We need a floor for a small teaching box, 2,000 a year. Pupils press the box together by hand, without glue or tools.

Take the middle of the floor's top face as datum, in mm. Four walls, each 3 thick, have their inner faces at ±47. Each has two slots, 18 long, centred 21 to either side of its middle and 1.5 below the datum. They are 3.25 high, closing to 2.8 over the last 0.8 at each end.

A water syringe stands upright on the floor at x = -16.5, y = 38, on a ring 10 outside and 8 inside, and presses down with up to 11 N. Its nozzle reaches 2.5 below the floor's top. The tube runs down from it: 4.5 across when bare, about 5.5 where it is stretched over the nozzle. The floor must let the bare tube through and keep the syringe centred. Expect a few drips.

The floor ties four walls together and seats a syringe, so it is a flat plate with its joints in the outline. I laser-cut it from 3 mm MDF: no tooling, and a board soft enough for a press fit to crush.

The plate is 94 mm square, to meet all four inner faces. Eight tabs, 3 mm long, enter the slots. Each is 17.9 mm wide, so that a hand can start it, with two round nibs that bring it to 18.3 mm and grip. Chamfers of 0.8 mm at the tip lead it in, past the slot's narrow ends.

The hole at the syringe is cut 5.2 mm, and is 5 mm once varnished. The bare 4.5 mm tube slides through, while the stretched part, some 0.5 mm too big, wedges and centres the nozzle. The ring stands on solid board round it: 11 N on 28 mm² is 0.4 MPa, so the wedge needn't carry the load.

Bare MDF swells where drips soak in, most of all at the cut edge of the hole. So before assembly, the hole's edge and both faces get two thin coats of waterproof varnish. At 0.1 mm in all they narrow the hole by 0.2 mm, which is why it is cut 5.2 mm. Cut at 5 mm, it would end at 4.8 mm: it would pass the bare tube, but the stretched part would be 0.7 mm too big and could hold the ring off the board.

The tabs and the plate's outer edges stay bare, to fit: varnish would make the tabs 3.2 mm thick in slots 3.25 mm high, and the plate 94.2 mm wide between walls 94 mm apart. Water can still soak in there, so drips must be wiped up before they reach the walls.

CAD program (build123d, mm):

```python
"""Floor. The origin is in the middle of the underside; the brief's datum, on the top face, is at z = SHEET."""

from build123d import *

SHEET = 3  # set to each batch of MDF as measured; the tabs follow, and the walls' slots must be cut for the same figure
SIDE = 100
INSIDE = SIDE - 2 * SHEET
GRIP = 0.3  # over its two nibs a tab is this much wider than its slot; they crush and hold without glue
TAB_PLAY = 0.1  # beside the nibs it is this much narrower, so that a hand can press it in
NIB_RADIUS = 1.5
LEAD_IN = 0.8  # chamfer that starts a tab in its slot
FLOOR_TAB, FLOOR_TAB_PITCH = 18, 42
VARNISH = 0.1  # two coats, not drawn, on both faces and the hole's edge; the tabs and outer edges stay bare
NOZZLE_HOLE = 5 + 2 * VARNISH  # as cut; 5 once varnished
BRACKET_WIDTH, BRACKET_DEPTH = 32, 25
LIFT_FROM_WALL = BRACKET_DEPTH - BRACKET_WIDTH / 2
LIFT_X = -16.5
LIFT_Y = INSIDE / 2 - LIFT_FROM_WALL
BOTTOM = (Align.CENTER, Align.MIN)


def tab(width, length=SHEET):
    """A tab that points along +y from the origin, with a lead-in at its tip."""
    with BuildSketch() as shape:
        Rectangle(width, length, align=BOTTOM)
        chamfer(shape.vertices().group_by(Axis.Y)[-1], LEAD_IN)
    return shape.sketch


def press_tab(length):
    """A tab for a slot of that length, with a crush nib on each flank."""
    with BuildSketch() as shape:
        with Locations((0, (SHEET - LEAD_IN) / 2)), GridLocations(length + GRIP - 2 * NIB_RADIUS, 0, 2, 1):
            Circle(NIB_RADIUS)
        Rectangle(length + 2 * GRIP, SHEET - LEAD_IN, align=BOTTOM, mode=Mode.INTERSECT)
        add(tab(length - TAB_PLAY))
    return shape.sketch


with BuildPart() as floor:
    with BuildSketch():
        Rectangle(INSIDE, INSIDE)
        with PolarLocations(INSIDE / 2, 4), GridLocations(0, FLOOR_TAB_PITCH, 1, 2):
            add(press_tab(FLOOR_TAB), rotation=-90)
        with Locations((LIFT_X, LIFT_Y)):
            Circle(NOZZLE_HOLE / 2, mode=Mode.SUBTRACT)
    extrude(amount=SHEET)

result = floor.part
```
